- Each stator slot of a 220 V motor needs closing after winding, so that no wire reaches the rotor or the steel tooth tips.
- Positions are radii from the motor's axis.
- The slot is already lined with paper on its flanks, from radius 15.7 outward. Between the papers it is 5.1 wide at 15.7 and 6.7 wide at 18.7.
- Tooth tips cover the slot at radius 15.7 except for a 2 mm gap in the middle.
- The core is 82 long and the lining 88, standing out 3 mm at each end.
- It slides in lengthwise over packed copper, and may use up to 4 mm of slot depth.
- Winding heat, then varnish. Yearly number: 60,000.

A flat strip would cover the gap but leave an open seam beside each flank. I fold the strip into a U instead, with its web under the tooth tips and its legs inside the lining. The legs reach from radius 15.7 to 18.7, so the two papers overlap by 3 mm and a wire has no straight way to the steel.

The web is about 5.1 wide over a 2 mm gap, so the wedge cannot come out into the bore. Its corners are rounded to 0.6 outside.

Aramid paper stands the heat. At 0.25 mm, folded, it is stiff enough to push in lengthwise. The length is 88, matching the lining, so the cuffs are closed as well.

The blank is a plain rectangle, die-cut and folded hot.

The part in FreeCAD (millimetres):

```python
"""Slot wedge."""

from math import cos, radians, tan
import FreeCAD as App
import Part
from FreeCAD import Vector

STACK_L = 82
SLOTS = 12
TOOTH_W = 2.8
SLOT_TOP = 15.7
LINER_T, CUFF, WEDGE_T, WEDGE_L, WEDGE_R = 0.2, 3, 0.25, 3, 0.6  # the wedge's legs lap the liner


def slot_half_width(x, inset=0):
    half = radians(180 / SLOTS)
    return x * tan(half) - (TOOTH_W / 2 + inset) / cos(half)


def wedge_room(inset=0):
    """The part of a lined slot that lies under the tooth tips."""
    top, end = SLOT_TOP + inset, SLOT_TOP + WEDGE_L
    a, b = slot_half_width(top, LINER_T + inset), slot_half_width(end, LINER_T + inset)
    points = [Vector(x, y, -CUFF) for x, y in ((top, -a), (end, -b), (end, b), (top, a))]
    profile = Part.Face(Part.makePolygon(points + points[:1]))
    room = profile.extrude(Vector(0, 0, STACK_L + 2 * CUFF))
    corners = [e for e in room.Edges if abs(e.CenterOfMass.x - top) < 1e-4 and e.Length > STACK_L]
    return room.makeFillet(WEDGE_R - inset, corners)


wedge = wedge_room().cut(wedge_room(WEDGE_T))

result = wedge
Part.show(result)
```
